- Two of these, 30 mm apart, form the body of a quadrotor. Four a year.
- Datum: centre, with the nose toward +x.
- Four arms at 45°, 135° and so on: their clamps take M3 bolts at 57 and 69 mm out, 14.5 mm either side. Each clamp has a tongue 9.7 mm wide and 1.6 high, from 50 to 63 mm out, with a round outer end.
- Nose boom: its clamp takes M3 bolts at x = 66, 93 and 120, y = ±14, and has a tongue 45.7 × 15.7 mm centred at x = 91.
- Circuit boards: M3 on a 30.5 mm square at the centre. Fuses beneath one board are pulled out from below.
- Battery, 100 × 40 × 26 mm, strapped on behind the centre. Power leads must pass from between the plates to the top. A cable tie through holes at x = -39, y = ±14 in the lower plate takes the pull on the power inlet's leads.
- Motor leads: three per arm, 2.3 mm thick, pass down through the upper plate 42 mm out on the arm's line.
- Loads: 24 N of thrust 200 mm out on each arm; 245 N hung on one plate, pulling along the boom.

Upper and lower plate see the same clamps, so one pattern serves both. It repeats every quarter turn: the boom's tab, 44 mm wide and reaching 128 mm out, comes back at the rear for the battery's straps and at both sides for leads and small parts. Any plate then fits either way up.

The clamps' tongues drop into slots, which place the boom before any bolt is tight, and keep each arm from moving sideways or outward. The arms' slots run on inward to 35 mm out for the motor leads, so until its bolts are in, the slot still lets an arm slide 11 mm inward, where the tongue's square inner end meets the slot's round one. Further slots let the other leads through, and a 36 mm centre hole gives access to the fuses.

The sheet is 2 mm phenolic laminate, which is light, routes cleanly and doesn't conduct beneath the boards. If one plate took the whole 245 N on the boom's six bolts, the holes would see 245 / (6 × 3 × 2) = 7 MPa.

Everything is a through cut from one side, so the sheet is simply taped down and routed. Outside corners have a 6 mm radius.

The part in build123d (millimetres):

```python
"""Centre plate."""

import math
from build123d import *

BOLT_Y = 14
BOOM_BOLT_X = (66, 93, 120)
CARBON_T = 2
TAB_X, TAB_W, TAB_ROOT, CORNER_X, CORNER_W, PLATE_R = 128, 44, 72, 77, 34, 6
CENTRE_HOLE_D = 36
PLATE_SLOTS = ((0, 91, 46, 16, 0), (0, 53, 42, 11, 90), (45, 49, 28, 10, 0))    # bearing, radius, length, width, turn
PLATE_HOLE_X = (39, *BOOM_BOLT_X)
PLATE_HOLE_D = 3.2
STACK = 30.5                        # standard hole square of speed controllers
ROOT_BOLT_X = (57, 69)
ROOT_BOLT_Y = 14.5
CUT = Mode.SUBTRACT


def span(half):
    return (-half, half)


def outline(points, plane=Plane.XY, radius=0):
    """A polygon sketch on a plane, with round corners if a radius is given."""
    turning = sum(a[0] * b[1] - b[0] * a[1] for a, b in zip(points, [*points[1:], points[0]]))
    with BuildSketch(plane) as sketch:
        Polygon(*(points if turning > 0 else points[::-1]), align=None)
        if radius:
            fillet(sketch.vertices(), radius)
    return sketch.sketch


def plate_corners():
    """One quarter of the centre plate's edge, from the tab on +x to the tab on +y."""
    half = [(TAB_X, TAB_W / 2), (TAB_ROOT, TAB_W / 2), ((CORNER_X + CORNER_W / 2) / math.sqrt(2), (CORNER_X - CORNER_W / 2) / math.sqrt(2))]
    return [*half, *((y, x) for x, y in reversed(half))]


def plate_holes():
    """The screw holes of one quarter."""
    roots = [((x + y) / math.sqrt(2), (x - y) / math.sqrt(2)) for x in ROOT_BOLT_X for y in span(ROOT_BOLT_Y)]
    return [*((x, y) for y in span(BOLT_Y) for x in PLATE_HOLE_X), *roots, (STACK / 2, STACK / 2), (22.5, 0), *((27, y) for y in span(7))]


def quarters(points):
    return [point for x_dir, y_dir in ((1, 0), (0, 1), (-1, 0), (0, -1)) for point in ((x * x_dir - y * y_dir, x * y_dir + y * x_dir) for x, y in points)]


with BuildPart() as plate:
    with BuildSketch():
        add(outline(quarters(plate_corners()), radius=PLATE_R))
        Circle(CENTRE_HOLE_D / 2, mode=CUT)
        for bearing, radius, length, width, turn in PLATE_SLOTS:
            with PolarLocations(radius, 4, start_angle=bearing):
                SlotOverall(length, width, rotation=turn, mode=CUT)
    extrude(amount=CARBON_T)
    with Locations(*quarters(plate_holes())):
        Hole(PLATE_HOLE_D / 2)

result = plate.part
```
